A router sled's main circuit board needs a cover that also carries its fan. Datum: board centre, heights from the board's underside.

- Board: R43, 1.6 mm thick, with a tab 16.4 mm wide under the power socket that reaches 48 mm from the centre. M3 nuts lie 2.5 mm under the board at R38, at 57, 147 and 250 degrees.
- Sockets face outward at the edge, width × height: encoder pairs 30.8 × 13.4 at 0 and 180 degrees; motors 7.5 × 6 at 41, 132, 226 and 316; steppers 12.5 × 6 at 90 and 293; power 15.5 × 8.2 at 270. A USB plug at 72.5 needs 12 × 5.
- Fan: 60 × 60 × 10 mm, holes on a 50 mm square. It blows on the board and may be turned as needed.
- Fingers must not reach the fan.
- Chips fly about, and cables tug at the plugs.
- The user removes the cover with one hex key.
- 3,000 a year.

The cover is a cap 92 mm across and 35 mm high, with 2.2 mm walls. The tallest sockets end at 15 mm and the fan hangs from 27.5 to 17.5, so 2.5 mm stays between them.

The three board bolts pass beside the fan in deep wells. With the fan square to the axes, two wells would cut into its frame. Turned by −12 degrees, its flat sides face them, and they pass with 0.35 mm to spare. The wells end 2.5 mm above the board, so ordinary 12 mm bolts reach the nuts.

Over the fan lies a grille of hexagons, 5.2 mm across flats at 6.7 mm pitch. It is open to air and too fine for a finger. Four bosses under the roof hold the fan, with the bolt heads sunk in the top.

The skirt has a notch over each socket, open at the bottom, so the cover lifts off with the edge plugs still in, and only the fan's lead has to be unplugged. PBT-GF30 keeps the thin grille stiff, and moulding forms grille, wells and notches in one draw.

The part in FreeCAD (millimetres):

```python
"""Board cover, the way up it is used. The board's centre is at x = y = 0, its underside at z = 229."""

import math
import FreeCAD as App
import Part
from FreeCAD import Vector

DRAFT = 1.0
FINE_DRAFT = 0.6
BOLT_HOLE = 3.4
HEAD_ROOM = 6.3
BOSS_D = 9.5
BOARD_T = 1.6
BOARD_Z = 229
BOARD_BOLT_R = 38
BOARD_BOLT_ANGLES = (57, 147, 250)
COVER_R, COVER_TOP, COVER_EDGE, COVER_WALL, COVER_WELL_D, WELL_FLOOR = 46, 264, 10, 2.2, 7.4, 2.5
GRILLE_R, GRILLE_PITCH, GRILLE_AF = 33.5, 6.7, 5.2
FAN_HOLES = 50
FAN_ANGLE = -12
FAN_TOP = 256.5
JACK_W = 15.2
JACK_H = 13.4
JACK_Y = 7.8
XH_PITCH = 2.5
XH_H = 6
MOTOR_PORTS = (226, 41, 316, 132)
STEPPER_PORTS = (90, 293)
USB_PORT = 72.5
XT60_W = 15.5
XT60_H = 8.2


def polar(r, angle, about=(0, 0)):
    return about[0] + r * math.cos(math.radians(angle)), about[1] + r * math.sin(math.radians(angle))


def square_of(side, angle=0, about=(0, 0)):
    return [polar(side / math.sqrt(2), angle + 45 + 90 * k, about) for k in range(4)]


BOARD_TOP = BOARD_Z + BOARD_T
BOARD_BOLTS = [polar(BOARD_BOLT_R, a) for a in BOARD_BOLT_ANGLES]
FAN_BOLTS = square_of(FAN_HOLES, FAN_ANGLE)
FAN_SCREW_Z = COVER_TOP - 2.5


def places(shape, spots):
    """Copies of the shape at spots (x, y) or (x, y, angle)."""
    return [
        shape.rotated(Vector(0, 0, 0), Vector(0, 0, 1), spot[2] if len(spot) > 2 else 0).translated(Vector(spot[0], spot[1], 0))
        for spot in spots
    ]


def round_prism(d, z0, z1, draft=DRAFT):
    """A drafted pin, d across at z0 and narrower at z1."""
    height = abs(z1 - z0)
    r0, r1 = d / 2, d / 2 - height * math.tan(math.radians(draft))
    if z1 < z0:
        r0, r1 = r1, r0
    return Part.makeCone(r0, r1, height, Vector(0, 0, min(z0, z1)))


def oblong_prism(x0, x1, width, z0, z1, draft=DRAFT):
    """A drafted block, full size at z0 and narrower at z1."""
    inset = abs(z1 - z0) * math.tan(math.radians(draft))
    low, high = (0, inset) if z1 > z0 else (inset, 0)
    w = width / 2
    block = Part.makeWedge(
        x0 + low, min(z0, z1), -w + low, -w + high, x0 + high,
        x1 - low, max(z0, z1), w - low, w - high, x1 - high,
    )
    # a wedge tapers along y: stand it up
    return block.rotated(Vector(0, 0, 0), Vector(1, 0, 0), 90)


def disc(d, spot=(0, 0)):
    return Part.Face(Part.Wire(Part.makeCircle(d / 2, Vector(spot[0], spot[1], 0))))


def hexagon(across_flats, angle=0, about=(0, 0)):
    points = [Vector(*polar(across_flats / math.sqrt(3), angle + 60 * k, about), 0) for k in range(6)]
    return Part.Face(Part.makePolygon(points + points[:1]))


def holes(spots, d, z0, z1):
    return places(Part.makeCylinder(d / 2, z1 - z0, Vector(0, 0, z0)), spots)


def lattice(pitch, reach):
    """Centres of honeycomb cells whose points look along y."""
    n = int(reach / pitch * 1.2) + 1
    spots = [((i + j % 2 / 2) * pitch, j * pitch * math.sqrt(3) / 2) for i in range(-n, n + 1) for j in range(-n, n + 1)]
    return [(x, y) for x, y in spots if math.hypot(x, y) < reach]


def honeycomb(region, spots, across_flats, least=0.9):
    """The cells that lie in a region; scraps too narrow for the mould's steel stay filled."""
    cells = [scrap for spot in spots for scrap in hexagon(across_flats, 30, spot).common(region).Faces]
    return [c for c in cells if c.Area > least * c.OuterWire.Length]


def dome(inset):
    """The board cover's full body, inset from its outside."""
    r, centre = COVER_EDGE - inset, (COVER_R - COVER_EDGE - 0.6, COVER_TOP - COVER_EDGE)
    arc = [Vector(x, 0, z) for x, z in (polar(r, a, centre) for a in (1.5, 45, 90))]
    lines = Part.makePolygon([
        arc[2],
        Vector(0, 0, COVER_TOP - inset),
        Vector(0, 0, BOARD_Z),
        Vector(COVER_R - inset, 0, BOARD_Z),
        arc[0],
    ])
    section = Part.Face(Part.Wire([Part.Arc(*arc).toShape()] + lines.Edges))
    return section.revolve(Vector(0, 0, 0), Vector(0, 0, 1), 360)


def xh_width(pins):
    return (pins + 1) * XH_PITCH


NOTCH_DRAFT = 3
COVER_NOTCHES = [  # angle, width, height above the board
    *[(a, 2 * JACK_Y + JACK_W + 0.8, JACK_H + 0.6) for a in (0, 180)],
    *[(a, xh_width(2) + 1, XH_H + 0.6) for a in MOTOR_PORTS],
    *[(a, xh_width(4) + 1, XH_H + 0.6) for a in STEPPER_PORTS],
    (270, XT60_W + 1, XT60_H + 0.6),
    (USB_PORT, 13, 5.5),
]


def notch(width, height):
    return oblong_prism(COVER_R - 8, COVER_R + 2, width + 1.2, BOARD_Z, BOARD_TOP + height, NOTCH_DRAFT)


under = COVER_TOP - COVER_WALL
wells = [(*spot, a) for spot, a in zip(BOARD_BOLTS, BOARD_BOLT_ANGLES)]
field = disc(2 * GRILLE_R).cut(
    [disc(BOSS_D - 0.5, p) for p in FAN_BOLTS] + [disc(COVER_WELL_D + 3.4, p) for p in BOARD_BOLTS]
)

pads = places(round_prism(COVER_WELL_D + 3, COVER_TOP, BOARD_TOP, FINE_DRAFT), wells)
pads += places(oblong_prism(0, COVER_R - BOARD_BOLT_R, 8.6, COVER_TOP, BOARD_TOP, FINE_DRAFT), wells)
pads += places(round_prism(BOSS_D - 0.5, COVER_TOP, FAN_TOP, DRAFT), FAN_BOLTS)
bosses = pads[0].multiFuse(pads[1:]).removeSplitter()
bosses = bosses.common(dome(COVER_WALL / 2))

# the inside's seam lies behind a boss
inside = dome(COVER_WALL).rotated(Vector(0, 0, 0), Vector(0, 0, 1), BOARD_BOLT_ANGLES[0])
cover = dome(0).cut(inside)
for angle, width, height in COVER_NOTCHES:
    cover = cover.cut(places(notch(width, height), [(0, 0, angle)])[0])
cover = cover.fuse(bosses).removeSplitter()

# wells and holes start 1 mm above the top
well_d = COVER_WELL_D + 2 * math.tan(math.radians(FINE_DRAFT))
for tool in places(round_prism(well_d, COVER_TOP + 1, BOARD_TOP + WELL_FLOOR, FINE_DRAFT), wells):
    cover = cover.cut(tool)
for tool in holes(FAN_BOLTS, HEAD_ROOM, FAN_SCREW_Z, COVER_TOP + 1):
    cover = cover.cut(tool)
for tool in holes(BOARD_BOLTS + FAN_BOLTS, BOLT_HOLE, BOARD_TOP, COVER_TOP + 1):
    cover = cover.cut(tool)

cells = honeycomb(field, lattice(GRILLE_PITCH, GRILLE_R + 2), GRILLE_AF, 0.5)
cover = cover.cut([c.translated(Vector(0, 0, under - 0.5)).extrude(Vector(0, 0, COVER_WALL + 1)) for c in cells])

result = cover.removeSplitter()
Part.show(result)
```
